For a small relay magnet we need a coil former, 100,000 a year. Datum: the core's axis and the top of the yoke's floor.

The core is 4.5 mm in diameter; the underside of its 7 mm head is 12.6 above the floor. The floor is 11 wide and 1.5 thick, and the yoke's upright stands 8.5 from the axis. The case is 18.6 wide inside.

The coil has 14,500 turns of 0.04 enamelled wire, 18.2 mm² of copper, which fills about 46% of the winding room. It may be 14 across, with 0.17 of tape over it. It runs at up to 100 °C and nearly 200 V.

Its ends go to two 0.8 wire tags, 7.7 either side of the middle and 0.3 below the floor's top. The tags start 3.3 from the axis and point towards the upright. The start of the winding must not be crushed by later turns, and nothing may turn or rattle.

The winding needs 18.2 / 0.46 = 40 mm² of room. A tube 6.3 across leaves 3.85 up to the coil's 14, and 10.4 between the cheeks gives that area. With cheeks of 1.2 and 0.9 the bobbin is 12.5 high, 0.1 less than the room under the core's head.

PBT-GF30 V0 insulates, bears 100 °C and fills the tube's wall of about 0.8. The cheeks thin slightly towards their rims, so that the slides forming the winding room can draw.

The bore clears the core, and three ribs inside it, 0.04 tight, take out the play. Two blocks reach 1.4 down beside the yoke's floor with 0.1 clearance each, which stops the bobbin from turning. They are moulded round the tags, gripping 2.2 of each and keeping it 1.8 from the iron.

Grooves 0.4 deep in the lower cheek lead the wire's ends out beneath the turns.

CAD program (CadQuery, mm):

```python
"""Bobbin."""

import cadquery as cq

DRAFT = 0.5
PLAY = 0.1
LATCH_PLAY = 0.15
CRUSH = 0.04  # a side, in press fits and on crush ribs
RIB = 1
IRON = 1.5
IRON_W = 11
YOKE_Z = 1.9
POLE_Z = 17
CORE_D = 4.5
POLE_T = 0.95
SHIM = 0.05
TUBE_D = 6.3
CHEEK_D = 15.2
CHEEK = 0.9
LOW_CHEEK = 1.2
LEAD_IN = 0.4
BOBBIN_Z = YOKE_Z + IRON
CORE_L = POLE_Z - SHIM - POLE_T - BOBBIN_Z
BOBBIN_H = CORE_L - PLAY
BLOCK_X, BLOCK_L, BLOCK_W, BLOCK_DROP = 2.5, 3, 17.8, 1.4
TAG_D = 0.8
TAG_X = 3.3
TAG_Y = 7.7
TAG_Z = -0.3


def across(x):
    """The plane square to x, which points to the yoke's upright; its sketch coordinates are y and z."""
    return cq.Workplane("YZ").workplane(offset=x)


bobbin = (
    cq.Workplane("XZ")
    .polyline([
        (0, 0), (CHEEK_D / 2, 0), (CHEEK_D / 2, LOW_CHEEK - PLAY), (TUBE_D / 2, LOW_CHEEK),
        (TUBE_D / 2, BOBBIN_H - CHEEK), (CHEEK_D / 2, BOBBIN_H - CHEEK + PLAY),
        (CHEEK_D / 2, BOBBIN_H), (0, BOBBIN_H),
    ])
    .close()
    .revolve(360, (0, 0, 0), (0, 1, 0))
)

# tag blocks, astride the yoke
blocks = (
    across(BLOCK_X)
    .center(0, -BLOCK_DROP)
    .rect(BLOCK_W, BLOCK_DROP + LOW_CHEEK - LEAD_IN, centered=(True, False))
    .extrude(BLOCK_L)
)
yoke_gap = (
    across(BLOCK_X)
    .center(0, -BLOCK_DROP)
    .rect(IRON_W + 2 * PLAY, 2 * BLOCK_DROP)
    .extrude(BLOCK_L)
)
bobbin = bobbin.union(blocks.cut(yoke_gap))

tags = (
    across(TAG_X)
    .pushPoints([(-TAG_Y, TAG_Z), (TAG_Y, TAG_Z)])
    .circle(TAG_D / 2)
    .extrude(BLOCK_L)
)
bobbin = bobbin.cut(tags)

bore = (
    cq.Workplane("XY")
    .workplane(offset=BOBBIN_H / 2)
    .circle((CORE_D + LATCH_PLAY) / 2)
    .extrude(BOBBIN_H / 2, both=True, taper=-DRAFT)
)
bobbin = bobbin.cut(bore)

# crush ribs
ribs = (
    cq.Workplane("XY")
    .workplane(offset=BOBBIN_H / 2)
    .polarArray(CORE_D / 2 - CRUSH, 60, 360, 3)
    .rect(0.4, 0.5, centered=(False, True))
    .extrude(2, both=True, taper=DRAFT)
)
bobbin = bobbin.union(ribs)

# lead-in grooves
grooves = (
    cq.Workplane("XY")
    .workplane(offset=LOW_CHEEK)
    .polarArray(TUBE_D / 2, 90, 360, 2)
    .rect(CHEEK_D, RIB, centered=(False, True))
    .extrude(-LEAD_IN)
)
bobbin = bobbin.cut(grooves)

result = bobbin
```
